This is the upright of a welding robot's pedestal. It stands between a floor plate and a top plate whose facing sides are 413.5 mm apart, and both are welded to it. Four gussets, 10 mm thick and 190 mm high, brace its foot along the plates' diagonals.

The top plate has M16 threads cut right through it on a 260 mm square, so keep the column within 230 mm square.

In normal work the robot tilts the pedestal with about 600 N m. An emergency stop brings 3.5 kN m of tilting, and a hard swing 1.1 kN m of twist. The robot welds at 1.5 m reach and should repeat within 0.1 mm, so what counts is how little the column gives. It is painted with the pedestal. Yearly need: 400.

Stiffness rules here, in bending and in twist, and a closed section gives both for little steel. I take standard S235 square tube, 200 × 200 × 8 mm, and saw it square to 413.5 mm. Nothing else needs machining, since the welds take up small errors.

The tube's second moment is about 36.2 × 10⁶ mm⁴. Under 600 N m its top tilts by 600,000 × 413.5 / (210,000 × 36.2 × 10⁶) = 0.00003 rad, or 0.05 mm at 1.5 m. That is half of the 0.1 mm, but it is steady for a given pose and so repeats.

Strength is no concern: 3.5 kN m gives at most 13 MPa, at a corner, and the twist about 2 MPa.

At 200 mm the tube stays clear of the M16 threads. Its corners, rounded to 16 mm outside, face the gussets, so these brace it where the section reaches furthest out.

The part in FreeCAD (millimetres):

```python
"""Column."""

import FreeCAD as App
import Part
from FreeCAD import Vector

PEDESTAL_H = 445
FLOOR_T = 12
COLUMN_W, COLUMN_WALL, COLUMN_R = 200, 8, 16
TOP_T = 19.5
COLUMN_L = PEDESTAL_H - FLOOR_T - TOP_T


def rounded_square_bar(width, radius, length):
    """Square bar centred on the Z axis, with its upright edges rounded."""
    bar = Part.makeBox(width, width, length, Vector(-width / 2, -width / 2, 0))
    upright = [e for e in bar.Edges if e.BoundBox.ZLength > length / 2]
    return bar.makeFillet(radius, upright)


outer = rounded_square_bar(COLUMN_W, COLUMN_R, COLUMN_L)
inner = rounded_square_bar(COLUMN_W - 2 * COLUMN_WALL, COLUMN_R - COLUMN_WALL, COLUMN_L)
column = outer.cut(inner)

result = column
Part.show(result)
```
